Please design the hub that joins a motor's lamination pack to its standing axle. Stations run along the axle from the wheel's middle plane.

The pack has a 46 mm bore and lies from 6 to 28.05. One tab, 3.9 wide, stands 1 mm into the bore. Insulating plates with a 49.2 mm bore lie on both ends of the pack. The axle offers an 18 mm knurl from 15 to 24.5, where a 21 mm collar stops the hub.

A rotor turns inside the hub's far end. It is 37 across up to station 8.5 and 30 across up to 15.5. On the cable side, soldered winding joints need an open ring-shaped space round the axle, at about 18 mm radius. The motor's peak torque is 6.7 N m. The winding reaches 125 °C, and part of its heat leaves through the hub. Quantity: 5,000 a year.

Two pockets back to back answer the two neighbours: a deep one for the rotor's bearings and a shallow one for the winding joints. Between them a 3 mm web carries the torque to a 24 mm boss, 8 mm long, on the knurl. The boss starts at 16.5, 1 mm clear of the rotor.

Die-cast A380 forms both pockets without cutting and conducts heat to the axle. Their walls have 2° to 4° of draft so that the cores pull out.

The outside is turned to 46.08, a press fit in the pack. A flange 49 across and 4 thick stops the pack at station 6 and still passes inside the insulating plate. The wall is 3 mm at the open cable end. A slot 4 wide runs the whole length for the tab and leaves 1.9 mm of wall under it there. The bore is 17.94, so the knurl bites.

The model, in FreeCAD:

```python
"""Stator hub."""

import math
import FreeCAD as App
import Part
from FreeCAD import Vector

LEAD_IN = 0.5
PRESS, KNURL_PRESS = 0.04, 0.03  # a side, on press fits between made pieces
COLLAR_Z = 24.5
KNURL_R = 9
STACK_Z = 6
STATOR_BORE_R = 23
TAB_W, TAB_H, TAB_PLAY = 3.9, 1, 0.1  # keys the stack to its hub
HUB_IN_R, HUB_FLANGE_R, HUB_FLANGE_T = 20, 24.5, 4
HUB_WEB_Z, HUB_WEB_T = 17.5, 3
HUB_BOSS_R, HUB_BOSS_Z, HUB_END_Z = 12, 16.5, 29
DIE_DRAFT = 2


def lean(height, degrees):
    """How far a drafted wall of that height leans."""
    return height * math.tan(math.radians(degrees))


def broken(corners):
    """An outline with its corners broken. A corner is (r, z), (r, z, "C", chamfer) or (r, z, "R", radius).
    Gives (point, via) pairs; via is the middle of the arc that ends at the point, or None."""
    points = [Vector(r, 0, z) for r, z, *_ in corners]
    path = []
    for k, (_, _, *cut) in enumerate(corners):
        at = points[k]
        if not cut or k in (0, len(corners) - 1):
            path.append((at, None))
            continue
        back, on = ((points[k + way] - at).normalize() for way in (-1, 1))
        half = back.getAngle(on) / 2
        kind, size = cut
        leg = size if kind == "C" else size / math.tan(half)
        via = at + (back + on).normalize() * (size / math.sin(half) - size) if kind == "R" else None
        path += [(at + back * leg, None), (at + on * leg, via)]
    return path


def half_section(corners):
    """The face from which a round piece is revolved about z."""
    path = broken(corners)
    edges = []
    for (start, _), (end, via) in zip(path, path[1:] + path[:1]):
        if via is not None:
            edges.append(Part.Arc(start, via, end).toShape())
        elif (end - start).Length > 1e-6:
            edges.append(Part.LineSegment(start, end).toShape())
    return Part.Face(Part.Wire(edges))


HUB_R = STATOR_BORE_R + PRESS
HUB_Z = STACK_Z - HUB_FLANGE_T
HUB_WEB_END_Z = HUB_WEB_Z + HUB_WEB_T
HUB_NEAR_POCKET = [
    (HUB_IN_R, HUB_END_Z), (HUB_IN_R - lean(HUB_END_Z - HUB_WEB_END_Z, 2 * DIE_DRAFT), HUB_WEB_END_Z, "R", 1),
    (HUB_BOSS_R + lean(COLLAR_Z - HUB_WEB_END_Z, 2 * DIE_DRAFT), HUB_WEB_END_Z, "R", 1), (HUB_BOSS_R, COLLAR_Z)]
HUB_FAR_POCKET = [
    (HUB_BOSS_R, HUB_BOSS_Z), (HUB_BOSS_R + lean(HUB_WEB_Z - HUB_BOSS_Z, 2 * DIE_DRAFT), HUB_WEB_Z, "R", 1),
    (HUB_IN_R - lean(HUB_WEB_Z - HUB_Z, DIE_DRAFT), HUB_WEB_Z, "R", 1), (HUB_IN_R, HUB_Z)]
HUB_BORE = [(KNURL_R - KNURL_PRESS, COLLAR_Z, "C", LEAD_IN), (KNURL_R - KNURL_PRESS, HUB_BOSS_Z)]
HUB_SEAT = [(HUB_FLANGE_R - lean(HUB_FLANGE_T, DIE_DRAFT), HUB_Z), (HUB_FLANGE_R, STACK_Z), (HUB_R, STACK_Z), (HUB_R, HUB_END_Z, "C", LEAD_IN)]
HUB_SLOT_W = TAB_W + TAB_PLAY
HUB_SLOT_X = STATOR_BORE_R - TAB_H - TAB_PLAY

hub = half_section(HUB_SEAT + HUB_NEAR_POCKET + HUB_BORE + HUB_FAR_POCKET).revolve(Vector(0, 0, 0), Vector(0, 0, 1), 360)
slot = Part.makeBox(HUB_FLANGE_R, HUB_SLOT_W, HUB_END_Z - HUB_Z,
                    Vector(-HUB_SLOT_X - HUB_FLANGE_R, -HUB_SLOT_W / 2, HUB_Z))  # keys the laminations
hub = hub.cut(slot)

result = hub
Part.show(result)
```
